At the back of a delivery robot an insulating block, 84 mm square, carries two charging contacts, and a bracket must hold it and also keep the battery from sliding backward. From the floor's upper face and the block's inner face (y to the rear, z up), the block's M4 screws lie at x ±18, z 43, its contacts' terminals at x ±25, z 74 and 104, and the floor has M4 threads at (±18, −33); the battery's back is at y −108, with a pull strap from z 56 and sockets at z 110 that stay free, and a 5 mm foam pad, 56 × 20 mm, goes between. A push of 100 N forward can act at z 104; the bracket comes out for every battery change, indoors, and 1,000 a year are made.

Block and battery face each other across the same piece of floor, so one channel serves both, and two screws free everything. It is S235, 3.04 mm thick and 64 mm wide, laser-cut, bent twice and zinc-plated.

The push sets the thickness. At z 104 it bends the base with about 10.2 N m, and at the screw holes only 55 mm of width are left, 85 mm³ in bending, so the stress is 120 MPa, half of yield.

The rear leg is 62 mm high: enough for the block's screws, which enter clinch nuts, and 12 mm below the lower terminals' centres. The front leg stops at 44 mm, under the pull strap. Its face stands 4.5 mm from the battery, so the 5 mm pad is squeezed by a tenth and the pack cannot rattle. The 4.5 mm holes in the base lie open between the legs for a driver.

The model, in CadQuery:

```python
"""Charging bracket. A channel: its rear face, y = 0, carries the charging block, and its front leg keeps the battery in."""

import cadquery as cq

DEPTH = 440
BACK = DEPTH / 2


def pair(x, *rest):
    return [(-x, *rest), (x, *rest)]


PLATE, SHEET, HEAVY, THICK = 3.04, 1.9, 4.76, 6.35
BEND_R = {PLATE: 4, SHEET: 2, HEAVY: 5}
CLEAR = {3: 3.4, 4: 4.5, 5: 5.5, 6: 6.6}
CLINCH_HOLE = {3: 4.2, 4: 5.4, 5: 6.4}
CHASSIS_Z = 30
FLOOR_Z = CHASSIS_Z + THICK
BATTERY = (104, 172, 144)
BATTERY_Y = 11
KEEPER_H = 44
BATTERY_BACK = BATTERY_Y + BATTERY[1] / 2
PAD_GAP = 4.5
BATTERY_Z = FLOOR_Z + HEAVY
CHARGE_BLOCK = (84, 84, 10.8)
CHARGE_Y = BACK - 4
CHARGE_MOUNT = pair(18, 84)
CHARGE_FEET = pair(18, 172)
CHARGE_BRACKET = (64, 62)

y = CHARGE_Y - CHARGE_BLOCK[2]
keeper = BATTERY_BACK + PAD_GAP - y

bracket = (
    cq.Workplane("YZ")
    .polyline([
        (keeper, KEEPER_H),
        (keeper, 0),
        (0, 0),
        (0, CHARGE_BRACKET[1]),
        (-PLATE, CHARGE_BRACKET[1]),
        (-PLATE, PLATE),
        (keeper + PLATE, PLATE),
        (keeper + PLATE, KEEPER_H),
    ])
    .close()
    .extrude(CHARGE_BRACKET[0] / 2, both=True)
)

# Bends: inside, then outside
bracket = bracket.edges("|X").filter(lambda e: abs(e.Center().z - PLATE) < 0.01).fillet(BEND_R[PLATE])
bracket = bracket.edges("|X and <Z").fillet(BEND_R[PLATE] + PLATE)

feet = (
    cq.Workplane("XY")
    .pushPoints([(u, v - y) for u, v in CHARGE_FEET])
    .circle(CLEAR[4] / 2)
    .extrude(PLATE)
)
mount = (
    cq.Workplane("XZ")
    .pushPoints([(u, v - BATTERY_Z) for u, v in CHARGE_MOUNT])
    .circle(CLINCH_HOLE[4] / 2)
    .extrude(PLATE)
)

result = bracket.cut(feet).cut(mount)
```
